Needed: 400 gears a year that pass the drive from a robot's base motor to the wheel on its turning axis.

- The motor pinion has 17 teeth, module 2, 20°, with its centre 51 mm away. It spans heights 0 to 20.
- The driven wheel has 60 teeth, with its centre 94 mm away on the opposite side, in line. It spans heights 1 to 19.
- The gear runs on a fixed 15 mm pin. Two ball bearings, 15 x 32 x 9, with clearance C4 to leave play after a press fit, fit between a circlip at 0 and a shoulder at 21.
- The pocket round it is 77 mm across, from −5 to 28.
- The motor's peak of 19 N m puts 1,120 N on each mesh, in either direction. Speed reaches 1,950 rpm.
- It runs in oil. Each mesh is to have 0.2 mm of play, shared equally by its two gears.

The centre distances fix 34 teeth: 2 × (17 + 34) / 2 = 51 mm, and 2 × (34 + 60) / 2 = 94 mm. The tip diameter of 72 mm clears the pocket by 2.5 mm.

Both tooth forces push the same way, so the pin sees 2.24 kN at peak, shared by the two bearings. The load keeps its direction while the gear turns, so the outer rings would creep in a loose bore. They are pressed 0.02 mm tight. A land 3 mm wide and 28 mm in bore stands between them and locates both.

An idler's teeth bend both ways in every turn. At peak they see about 1,120 / (18 × 2 × 0.37) = 84 MPa, which case-hardened 16MnCr5 carries. The blank is turned and hobbed, then hardened, and the bore is ground last because the quench moves it. The flanks stay as hobbed, and each tooth is cut 0.1 mm thin to leave the play.

CAD program (FreeCAD, mm):

```python
"""Idler gear."""

import math
import FreeCAD as App
import Part
from FreeCAD import Vector

Z = Vector(0, 0, 1)

LEAD_IN = 0.5
SNUG = 0.02
BACKLASH = 0.2

module, teeth, height = 2, 34, 21
tip_radius = 72 / 2
seat_radius = (32 - SNUG) / 2
rib_radius = 28 / 2


def half_gap(module, teeth, thinning, radius):
    """Half the angle between two 20 degree involute teeth at a radius, in radians."""
    pressure = math.radians(20)
    there = math.acos(min(module * teeth / 2 * math.cos(pressure) / radius, 1))
    return (math.pi / 2 + thinning / module) / teeth + math.tan(there) - there - math.tan(pressure) + pressure


def flank(module, teeth, dedendum, thinning):
    """One side of a tooth gap from the root out past the tip, as (along the gap's middle, across)."""
    pitch = module * teeth / 2
    root, tip = pitch - module * dedendum, pitch + module * 1.08
    start = pitch * math.cos(math.radians(20))
    points = []
    for r in (root, start, (start + tip) / 2, tip):
        a = half_gap(module, teeth, thinning, r)
        points.append(Vector(r * math.cos(a), r * math.sin(a), 0))
    return points


def tooth_gap(points):
    root, start, middle, tip = points
    root_2, start_2, middle_2, tip_2 = [Vector(p.x, -p.y, 0) for p in points]
    over = tip.x + 1
    return Part.Face(Part.Wire([
        Part.makePolygon([start_2, root_2, root, start]),
        Part.Arc(start, middle, tip).toShape(),
        Part.makePolygon([tip, Vector(over, tip.y, 0), Vector(over, tip_2.y, 0), tip_2]),
        Part.Arc(tip_2, middle_2, start_2).toShape(),
    ]))


# The half section of a turned piece, with a lead-in on every outside corner.
section = [
    (tip_radius - LEAD_IN, 0),
    (tip_radius, LEAD_IN),
    (tip_radius, height - LEAD_IN),
    (tip_radius - LEAD_IN, height),
    (seat_radius + LEAD_IN, height),
    (seat_radius, height - LEAD_IN),
    (seat_radius, 12),
    (rib_radius + LEAD_IN, 12),
    (rib_radius, 12 - LEAD_IN),
    (rib_radius, 9 + LEAD_IN),
    (rib_radius + LEAD_IN, 9),
    (seat_radius, 9),
    (seat_radius, LEAD_IN),
    (seat_radius + LEAD_IN, 0),
]
profile = Part.Face(Part.makePolygon([Vector(r, 0, z) for r, z in section + section[:1]]))
blank = profile.revolve(Vector(0, 0, 0), Z, 360)
# The seam of the turned faces lies in a tooth gap.
blank = blank.rotated(Vector(0, 0, 0), Z, 180 / teeth)

# Cuts the gaps; a tooth stands on +x.
gap = tooth_gap(flank(module, teeth, 1.25, BACKLASH / 2)).extrude(Z * height)
gaps = [gap.rotated(Vector(0, 0, 0), Z, (k + 0.5) * 360 / teeth) for k in range(teeth)]

result = blank.cut(gaps).removeSplitter()
Part.show(result)
```
